In the lifting carriage of an engine carrier, two of these join the upright bars on the guide blocks to the plate that holds the engine's turning head. Take the bar's front face as x = 0 and its lower end as height 0: the bar is 600 mm high, and the head plate's rear face stands at x = 111 mm, with side edges that run from 124 to at least 430 mm high. Worm drives fill the space between the two sides, and the screws of the guide blocks must stay reachable up to 21 mm from the carriage's outer edge. With the engine rolled on its side, one part carries 11.6 kN, acting 843 mm ahead of the head plate's rear face. The yearly need is 80.

Only a thin piece at the very edge leaves room for both the drives and the screw keys. A web of 15.88 mm S355 stays 5 mm clear of the screws' zone.

The load bends it in its own plane, where it is deep. At the head plate the web is 285 high and takes 11.6 × 0.843 = 9.8 kN m, which gives 46 MPa. Towards the bar it widens to the full 600, so the moment enters the bar over its whole length and close to the guide blocks.

The web ends 10 to 11 mm inside the head plate's shorter side edge at top and bottom, which leaves room to carry the weld across its ends. Its outer face, though, is flush with the edges of bar and head plate, so a fillet fits only on the inside. With a leg of 5 mm (throat 3.5) that fillet alone would see 9.8 kN m / (3.5 × 285² / 6 mm³) = 207 MPa at the head plate, too much for a one-sided weld. So both upright edges are bevelled 7 mm at 45° on both faces, and the grooves are filled flush. With 2 mm of each taken off for the root, they give a throat of 10 mm and 9.8 kN m / (10 × 285² / 6 mm³) = 72 MPa. At the bar a fillet's leg would also fill the 5 mm kept clear beside the guide blocks' screws, while a flush groove takes no room there. Along the bar the grooves see only 11.6 × 0.954 kN m / (10 × 600² / 6 mm³) = 18 MPa. The tips at the bar are cut off at 20 and 15 wide, since a sharp point would burn away in welding.

It is a plain laser-cut outline with no holes. The bevels are ground on afterwards, alike on both faces, so the same part fits both sides.

CAD program (CadQuery, mm):

```python
"""Carriage web, drawn flat: x points ahead, y up. The bar's front face lies at x = -157.95, its lower end at y = 510."""

import cadquery as cq

PLATE_16 = 15.88
PLATE_19 = 19.05
PLATE_32 = 31.75
UPRIGHT_FACE = -262
BLOCK_H = 70
PAD_SEAT = 3
RAIL_X = UPRIGHT_FACE + PLATE_19 - PAD_SEAT
CARRIAGE_FACE = -15
CARRIAGE_BACK = CARRIAGE_FACE - PLATE_32
BACK_X = RAIL_X + BLOCK_H
BACK_Z = (510, 1110)
BACK_THICK = 18  # faced after welding
BACK_FACE = BACK_X + BACK_THICK
WEB_Z = (645, 930)
WEB_BEVEL = 7  # at 45 degrees, for the welds to bar and head plate

web = (
    cq.Workplane("XY")
    .polyline([
        (BACK_FACE, BACK_Z[0]),
        (BACK_FACE + 20, BACK_Z[0]),
        (CARRIAGE_BACK, WEB_Z[0]),
        (CARRIAGE_BACK, WEB_Z[1]),
        (BACK_FACE + 15, BACK_Z[1]),
        (BACK_FACE, BACK_Z[1]),
    ])
    .close()
    .extrude(PLATE_16)
    .edges("|Y")
    .chamfer(WEB_BEVEL)  # both upright edges, on both faces: one part fits both sides
)

result = web
```
